Upper shell of a servo: it closes the gear train and carries the mounting. Datum: lower rim, case centre, x toward the lead; mm.

- Sits on a 40.2 x 19.6 frame with 0.8 lips, 38.1 x 17.5 over their outer faces.
- 2 mm thread-forming screws rise 6.3 at (±18, ±7.6).
- Steadies two 1.5 pins: x -1.2, ending at 9.8, 53 N; x -10.2, ending at 10.0, 20 N. Their gears end at 7.1 (in a 4.2 well) and 8.7. Wheels to clear: at x -1.2, 15.8 across up to 0.4 and 14.6 across from 6.5 to 8.7; at x -10.2, 15.4 across up to 2.3.
- Output, x 10.2: bushing 9.04 across, from 9.2 to 11.4, 55 N; 6.0 journal.
- Output lug: 2.8 wide, radius 6.8, top at 8.5, above a wheel 17.1 across, ending at 6.0. Stop it 97° either side of +x against 0.4 N m.
- Mounting: 4.4 holes on 48.8 x 10, 2.6 slots to the ends, within 60 length.
- Label 10.1 x 15.7. Horn turns above 13.

500,000 a year, up to 60 °C.

ABS, injection moulded with 1.05 mm walls. The mounting tabs lie at the lower rim, where the tool parts. They are 2.5 mm thick and span 54.4 mm, each with a sloping rib at its root.

The pins slide into 1.53 mm sockets in bosses that hang from the roof. The boss faces, at 7.3 and 8.9 mm, leave each gear 0.2 mm of end play.

The bushing is pressed into a 9.0 mm seat inside a stepped boss. Above it 1.2 mm of roof remains, with a 6.4 mm hole that stays clear of the journal.

At the lug's mean contact radius of 5.75 mm the stop sees 0.4 / 0.00575 = 70 N. A strut at 50° backs the 1.3 mm rib and carries the load on to the side wall. The ribs end 0.4 mm above the wheel and overlap the lug by 2.1 mm in height.

Screw pilots are 1.65 mm across and 7.3 mm deep, 1 mm beyond the tips.

The part in CadQuery (millimetres):

```python
"""Top cover."""

import math
import cadquery as cq

DRAFT = 0.5
CASE_L, CASE_W, CASE_R = 40.4, 19.8, 1.0
BOTTOM_H, MIDDLE_H = 6.2, 21.0
SEAM = BOTTOM_H + MIDDLE_H
EDGE_R = 0.25
ROOT_R = 0.35  # inside corners
SCREW_X, SCREW_Y = 18.0, 7.6
CORNERS = [(sx * SCREW_X, sy * SCREW_Y) for sx in (1, -1) for sy in (1, -1)]
COLUMN_R = 2.05
SCREW_PILOT = 1.65
STAGES = [(0.25, 10, 62), (0.3, 10, 50), (0.4, 10, 35), (0.4, 16, 41)]  # module, pinion, wheel
CENTRES = [module * (pinion + wheel) / 2 for module, pinion, wheel in STAGES]
OUTPUT_X = 10.2
MIDDLE_X = OUTPUT_X - CENTRES[3]
FAR_X = MIDDLE_X - CENTRES[2]
STOP_ANGLE = 97  # where the lug meets a stop, short of the potentiometer's ends at 110
END_PLAY = 0.2  # wheels that overlap lie 0.5 apart
GEAR1_Z = 26.5
GEAR1_H = 3.2
GEAR2_Z = 28.1
GEAR2_H = 7.8
GEAR3_Z = GEAR1_Z + GEAR1_H
GEAR3_H = 6.2
GEAR3_WELL = 1.6
MIDDLE_PIN_L = 12
FAR_PIN_L = 8
MIDDLE_PIN_Z, FAR_PIN_Z, PIN_PLAY = 25.0, 29.2, 0.1
PIN_SOCKET_D = 1.53
PIN_MOUTH = 0.15
COVER_BOSS_DS = [3.8, 2.8]  # round the middle and the far pin
PIN_VENT_D = 1.1  # under the label, where the core pin of the far socket is steadied in the cavity
OUTPUT_Z = 29.0
SHANK_H = 7.2
LUG_W = 2.8
BUSH_H = 2.2
BUSH_SEAT_D = 9.0
BUSH_Z = OUTPUT_Z + SHANK_H + END_PLAY
TOP_WALL = 1.05
SHOULDER_H, SHOULDER_STEP, ROOF_H, FRAME_H = 8.5, 0.3, 10.3, 11.0
PLATFORM_D, ROOF_W, PLATFORM_BLEND = 19.5, 17.8, 6.0
BOSS_STEPS = [(13.2, 11.8), (10.8, 12.6)]  # diameter, height
COVER_BORE = 6.4  # clear of the journal, which runs in the bushing
FRAME_X0, FRAME_X1, FRAME_RIM, LABEL_SEAT_H = -14.2, -2.0, 0.9, 10.5
FRAME_X = (FRAME_X0 + FRAME_X1) / 2
DISC_D, ARC_D, ARC_H = 4.2, 13.0, 10.0
TAB_SPAN, TAB_W, TAB_T, TAB_R = 54.4, 18.0, 2.5, 1.5
MOUNT_X, MOUNT_Y, MOUNT_D, MOUNT_SLOT = 48.8, 10.0, 4.4, 2.6  # standard servo mounting holes
RIB_W, RIB_H, RIB_L = 1.0, 1.6, 6.0
STOP_T, STOP_INNER_R, STOP_H, STRUT_ANGLE, STRUT_L = 1.3, 4.7, 6.4, 50, 8.5
PILOT_DEPTH = 7.3


def slope(degrees):
    return math.tan(math.radians(degrees))


def peg(d, z0, z1, at=((0, 0),), draft=DRAFT):
    """Round bosses or holes, d across at z0 and narrowing toward z1."""
    height = abs(z1 - z0)
    origin, up = cq.Vector(0, 0, 0), cq.Vector(0, 0, 1 if z1 > z0 else -1)
    if draft:
        solid = cq.Solid.makeCone(d / 2, d / 2 - height * slope(draft), height, origin, up)
    else:
        solid = cq.Solid.makeCylinder(d / 2, height, origin, up)
    return (cq.Workplane("XY", origin=(0, 0, z0)).pushPoints(list(at))
            .eachpoint(lambda loc: solid.moved(loc), True))


def draw(outline, z0, z1, draft=DRAFT):
    """Extrudes an outline from z0, narrowing toward z1."""
    return cq.Workplane("XY", origin=(0, 0, z0)).placeSketch(outline).extrude(z1 - z0, taper=draft)


def oblong(length, width, radius, x=0):
    return cq.Sketch().push([(x, 0)]).rect(length, width).reset().vertices().fillet(radius)


def between_columns(length, width, column_r=COLUMN_R, radius=0.6):
    """A rectangle whose corners give way to the four case screws."""
    x, y = SCREW_X - column_r, SCREW_Y - column_r
    inner = cq.selectors.BoxSelector((-x - 0.1, -y - 0.1, -1), (x + 0.1, y + 0.1, 1))
    return (
        cq.Sketch()
        .rect(length, 2 * y)
        .rect(2 * x, width)
        .clean()
        .vertices(inner).fillet(column_r)
        .reset()
        .vertices(">X or <X or >Y or <Y").fillet(radius)
    )


def keyhole(d, width, x0):
    """The gear roof: a circle round the output, blended into a strip from there to x0."""
    r, y = d / 2, width / 2
    blend_x = OUTPUT_X - math.sqrt((r + PLATFORM_BLEND) ** 2 - (y + PLATFORM_BLEND) ** 2)
    share = r / (r + PLATFORM_BLEND)
    touch_x = OUTPUT_X + (blend_x - OUTPUT_X) * share
    touch_y = (y + PLATFORM_BLEND) * share
    outline = (
        cq.Workplane("XY")
        .moveTo(x0, -y)
        .lineTo(blend_x, -y)
        .tangentArcPoint((touch_x, -touch_y), relative=False)
        .threePointArc((OUTPUT_X + r, 0), (touch_x, touch_y))
        .tangentArcPoint((blend_x, y), relative=False)
        .lineTo(x0, y)
        .close()
    )
    return cq.Sketch().face(outline.val())


def mouth(d, z, into, at=((0, 0),), size=0.3):
    """The lead-in chamfer of a hole that opens at z and runs up (into = 1) or down (-1)."""
    return peg(d + 2 * size, z, z + into * (size + 0.05), at, draft=45)


COVER_PINS = [(MIDDLE_X, GEAR3_Z + GEAR3_H - GEAR3_WELL + END_PLAY - SEAM, MIDDLE_PIN_Z + MIDDLE_PIN_L - SEAM),
              (FAR_X, GEAR2_Z + GEAR2_H + END_PLAY - SEAM, FAR_PIN_Z + FAR_PIN_L - SEAM)]


def stop_and_strut(top):
    """Each stop is a rib that the lug meets, and a strut from its tip to the side wall."""
    r = STOP_T / 2
    corner = (r + ROOT_R) / slope(STRUT_ANGLE / 2)
    c, s = math.cos(math.radians(STRUT_ANGLE)), math.sin(math.radians(STRUT_ANGLE))

    def strut(along, across):
        return (along * c - across * s, along * s + across * c)

    return (
        cq.Workplane("XY", origin=(OUTPUT_X, 0, STOP_H))
        .transformed(rotate=(0, 0, STOP_ANGLE))
        .center(STOP_INNER_R + STOP_T / 2, (LUG_W + STOP_T) / 2)
        .moveTo(0, -r)
        .lineTo(STRUT_L, -r)
        .tangentArcPoint((STRUT_L, r), relative=False)
        .lineTo(corner, r)
        .tangentArcPoint(strut(corner, -r), relative=False)
        .lineTo(*strut(STRUT_L, -r))
        .tangentArcPoint(strut(STRUT_L, r), relative=False)
        .lineTo(*strut(0, r))
        .tangentArcPoint((0, -r), relative=False)
        .close()
        .extrude(top - STOP_H, taper=-DRAFT)
    )


def top_cover_room():
    """The hollow of the top cover, less the pin bosses and the two stops."""
    ceiling, roof = SHOULDER_H - TOP_WALL, ROOF_H - TOP_WALL
    room = (
        draw(between_columns(CASE_L - 2 * TOP_WALL, CASE_W - 2 * TOP_WALL), 0, ceiling)
        .faces(">Z").edges().fillet(ROOT_R)
    )
    arc = (
        peg(ARC_D - 2 * TOP_WALL, ceiling, ARC_H - TOP_WALL, [(FAR_X, 0)], draft=2)
        .faces(">Z").edges().fillet(ROOT_R)
    )
    platform = (
        draw(keyhole(PLATFORM_D - 2 * TOP_WALL - 0.1, ROOF_W - 2 * TOP_WALL, FRAME_X0 + TOP_WALL),
             ceiling - ROOT_R - 0.1, roof, draft=2)
        .faces(">Z").edges().fillet(ROOT_R)
    )
    room = room.union(arc).union(platform)
    for (x, boss, _), d in zip(COVER_PINS, COVER_BOSS_DS):
        room = room.cut(peg(d, roof, boss, [(x, 0)], draft=3))
    stop = stop_and_strut(roof)
    return room.cut(stop).cut(stop.mirror("XZ"))


ledge = SHOULDER_H - SHOULDER_STEP
output = [(OUTPUT_X, 0)]
frame_l = FRAME_X1 - FRAME_X0

cover = draw(oblong(CASE_L, CASE_W, CASE_R), 0, ledge).faces(">Z").edges().fillet(EDGE_R)
cover = cover.union(draw(oblong(CASE_L - 1, CASE_W - 1, CASE_R / 2), ledge, SHOULDER_H, draft=10))

# gear roof: the low arc, the platform, the label frame and the stepped boss
cover = cover.union(
    peg(ARC_D, SHOULDER_H, ARC_H, [(FAR_X, 0)], draft=2).faces(">Z").edges().fillet(EDGE_R)
)
cover = cover.union(
    draw(keyhole(PLATFORM_D, ROOF_W, FRAME_X), ledge - 0.5, ROOF_H, draft=1)
    .faces(">Z").edges().fillet(EDGE_R)
)
cover = cover.union(
    draw(oblong(frame_l, ROOF_W, 0.4, FRAME_X), ledge - 0.5, FRAME_H, draft=1)
    .union(peg(DISC_D, ROOF_H, FRAME_H, [(MIDDLE_X, 0)], draft=3))
    .faces(">Z").edges().fillet(EDGE_R / 2)
)
cover = cover.cut(
    draw(oblong(frame_l - 2 * FRAME_RIM, ROOF_W - 2 * FRAME_RIM, 0.3, FRAME_X), FRAME_H, LABEL_SEAT_H, draft=5)
)
foot = ROOF_H
for d, high in BOSS_STEPS:
    cover = cover.union(peg(d, foot, high, output, draft=2).faces(">Z").edges().fillet(0.35))
    foot = high

# mounting tabs with their ribs
slot_y = MOUNT_Y / 2 + MOUNT_SLOT * 0.6
slot_corners = (
    cq.selectors.BoxSelector((MOUNT_X / 2, -slot_y, -1), (TAB_SPAN, slot_y, 1))
    + cq.selectors.BoxSelector((-TAB_SPAN, -slot_y, -1), (-MOUNT_X / 2, slot_y, 1))
)
tabs = (
    cq.Sketch()
    .rect(TAB_SPAN, TAB_W)
    .vertices().fillet(TAB_R)
    .reset()
    .rarray(MOUNT_X, MOUNT_Y, 2, 2).circle(MOUNT_D / 2, mode="s")
    .reset()
    .rarray(TAB_SPAN, MOUNT_Y, 2, 2).rect(TAB_SPAN - MOUNT_X, MOUNT_SLOT, mode="s")
    .reset()
    .clean()
    .vertices(slot_corners).fillet(EDGE_R)
)
cover = cover.union(draw(tabs, 0, TAB_T, draft=1))
root = CASE_L / 2 - 0.2
rib = (
    cq.Workplane("XZ")
    .polyline([(root, TAB_T), (root + RIB_L, TAB_T), (root, TAB_T + RIB_H)])
    .close()
    .extrude(RIB_W / 2, both=True)
)
cover = cover.union(rib).union(rib.mirror("YZ"))

# inside
cover = (
    cover.cut(top_cover_room())
    .cut(peg(BUSH_SEAT_D, ROOF_H - TOP_WALL, BUSH_Z + BUSH_H - SEAM, output, draft=0))
    .cut(mouth(BUSH_SEAT_D, ROOF_H - TOP_WALL, 1, output))
    .cut(peg(COVER_BORE, ROOF_H, BOSS_STEPS[-1][1], output, draft=0))
)
for x, boss, top in COVER_PINS:
    cover = cover.cut(peg(PIN_SOCKET_D, boss, top + PIN_PLAY, [(x, 0)], draft=0))
    cover = cover.cut(mouth(PIN_SOCKET_D, boss, 1, [(x, 0)], size=PIN_MOUTH + 0.05))
cover = (
    cover.cut(peg(PIN_VENT_D, ROOF_H - TOP_WALL, LABEL_SEAT_H, [(FAR_X, 0)], draft=0))
    .cut(peg(SCREW_PILOT, 0, PILOT_DEPTH, CORNERS))
    .cut(mouth(SCREW_PILOT, 0, 1, CORNERS))
)

result = cover
```
